In a robot joint, the cup of a strain wave gear is screwed to an output flange. The part wanted goes between the two and also retains the inner ring of the output bearing. Joint torque peaks at 100 N m.

Take the flange's lower face as datum. A spigot of 16 points down from its centre and locates the cup. The bearing ring has a bore of 50 and stands 0.1 below the flange's face. The cup's boss is 32 across, with eight M5 screws on a 24 circle that run up into the flange. It may sit up to 3 mm below the ring. The fixed housing round this part has a bore of 54. The joint is closed and greased. Build rate: 240 a year.

A flat disc does both jobs: 53 in diameter, 2 thick, with a 16.2 hole for the spigot and eight 5.5 holes. It is cut by laser, and the screw holes are drilled in a jig for position.

The 53 leaves half a millimetre to the housing and overlaps the ring by 1.5 all round.

The screws draw the disc's middle up to the flange while its rim rests on the ring, 0.1 lower. The rim so works as a spring. Taken as a strip 9 mm long from boss to ring, it is stressed by 3 × 71,000 × 2 × 0.1 / (2 × 9²) = 260 MPa. Soft sheet such as 5052 would take a set, but 7075-T6 stays elastic.

The disc also lies in the torque path. By friction at a 12 mm radius, 100 N m needs about 7 kN from each screw at a friction of 0.15. That presses the boss on the disc with some 140 MPa, which 7075 bears easily.

The part in CadQuery (millimetres):

```python
"""Clamp disc. Its underside, which lies on the cup's boss, is z = 0; the flange's lower face is at z = 2."""

import cadquery as cq

CLEAR = {2.5: 2.9, 3: 3.4, 4: 4.5, 5: 5.5, 6: 6.6}
CLAMP_D, CLAMP_T = 53, 2
CUP_BORE = 16

clamp = (
    cq.Workplane("XY")
    .circle(CLAMP_D / 2)
    .circle((CUP_BORE + 0.2) / 2)
    .polarArray(24 / 2, 0, 360, 8)
    .circle(CLEAR[5] / 2)
    .extrude(CLAMP_T)
)

result = clamp
```
